Background: a roof-cleaning head hangs from two upright posts of a carrier. This part links each rear leg of the head's frame to its post.
- Leg: 4 mm steel, 26 mm wide, outer edge 300 mm from the head's middle.
- Post: flat, with two M8 bolts 317 mm from the middle and 112 mm apart in height. The bolts' height may be a millimetre or two out.
- The post may overlap the head's rear cover, whose screw heads stand 3.75 mm behind the leg's rear face. They must not touch.
- Load per side: 125 N vertically, and up to 142 N of pull on one bolt.
- Yearly need: 300, two per head. Rain and spray.

This is a flat plate welded to the leg's rear face, laser-cut from S235. Its thickness sets the bolting plane. At 5 mm it stands 1.25 mm behind the cover's screw heads, where a 3 mm plate would let them touch the post.

The plate is 47 mm wide: 15 mm overlap the leg for welding and 32 mm stand out past it. The slots lie 15 mm from the outer edge, on the bolt line. They are 9 × 13 mm with the long way upright, so the bolts may sit 2 mm high or low.

A 142 N pull acts 17 mm outside the leg's edge, so it bends the plate with 2.4 N m. On a 54 mm strip round the bolt that is 2,414 / 225 = 11 N/mm². The height of 166 mm leaves 27 mm beyond each bolt, and the outer corners are rounded to 8 mm.

The model, in CadQuery:

```python
"""Ear, as it sits on the right: x = 0 is its outer edge, 332 mm from the head's middle, and y points up from halfway between the bolts.

The left one is the same plate, turned half round.
"""

import cadquery as cq

SIDES = (-1, 1)  # lower slot, upper slot
EAR_T = 5
EAR_W = 47
EAR_H = 166
EAR_R = 8
EAR_SLOT, EAR_PITCH, EAR_EDGE = (13, 9), 112, 15  # for M8


slots = (
    cq.Workplane("XY")
    .pushPoints([(-EAR_EDGE, side * EAR_PITCH / 2) for side in SIDES])
    .slot2D(*EAR_SLOT, angle=90)
    .extrude(EAR_T, both=True)
)

ear = (
    cq.Workplane("XY")
    .box(EAR_W, EAR_H, EAR_T)
    .translate((-EAR_W / 2, 0, 0))
    .edges("|Z and >X")
    .fillet(EAR_R)
    .cut(slots)
)

result = ear
```
